Inside a chiller's tank lies a cooling coil wound in two upright layers. Its turns must not sag or touch, and users need to see how far to fill. Two identical parts, at two places along the coil, do both. Heights are from the tank's floor.

- Coil: soft copper tube, 9.5 mm outside, with a thin nickel plating that must not be scratched. The layers' axes are 18 mm apart.
- At both places the inner layer has turns at 23, 37, 51, 65 and 79 mm, the outer one at 37, 51, 65 and 79 mm.
- The coil is already in the tank when this part goes in, from above.
- The full coil weighs about 1 kg.
- The fill level is 96 mm.
- The returning coolant runs as a 9 mm jet, 12.5 mm above the floor, towards one of the two places.
- Water or glycol mixture, down to -15 °C.

Annual quantity: 2,000.

This is a flat comb, laser cut from 3 mm acetal sheet. Acetal hardly swells in water or glycol, and it is softer than the nickel it touches.

The layers leave 18 - 9.5 = 8.5 mm between them. The comb is 14 mm wide but only 3 mm thick, so it slides down edge-on and is then twisted a quarter turn. Partway round, the 8.4 mm web between its notches measures √(8.4² + 3²) = 8.9 mm from corner to corner, so the layers must spring 0.4 mm apart. They then close again and keep the comb from turning back. Its notches close round the tubes from between the layers, and no fastener is needed.

The notches have a 4.8 mm radius, 0.05 mm more than the tube, and sit 14 mm apart. Each is 2.8 mm deep, which leaves a web of 8.4 mm in the middle. Both edges have five notches, though the outer layer fills four, so the comb can be twisted in either way round.

It stands on the floor and is 96 mm high, so its top is the fill mark, 12 mm above the coil. Below 16 mm it narrows to a 6 mm foot, which blocks less of the jet than the full width would.

The model, in build123d:

```python
"""Coil stay. A comb that is twisted in between the layers. It spaces the turns and stands on the floor; its top is the fill mark.
Drawn lying flat: heights run along Y, from the tank's floor at Y = 0."""

from build123d import *

BOTH = (-1, 1)
FILL_H = 96
COIL_TUBE = (9.5, 0.7)
LAYER_GAP = 18
COIL_PITCH = 14
COIL_TURNS = 5
COIL_LOW = 23
STAY_W = 14
STAY_T = 3
STAY_FOOT = 6
COIL_LEVELS = [COIL_LOW + k * COIL_PITCH for k in range(COIL_TURNS)]

with BuildPart() as stay:
    with BuildSketch():
        with Locations((0, FILL_H)):
            Rectangle(STAY_FOOT, FILL_H, align=(Align.CENTER, Align.MAX))
            Rectangle(STAY_W, FILL_H - COIL_LOW + COIL_PITCH / 2, align=(Align.CENTER, Align.MAX))
        with Locations([(i * LAYER_GAP / 2, level) for i in BOTH for level in COIL_LEVELS]):
            Circle(COIL_TUBE[0] / 2 + 0.05, mode=Mode.SUBTRACT)
    extrude(amount=STAY_T)

result = stay.part
```
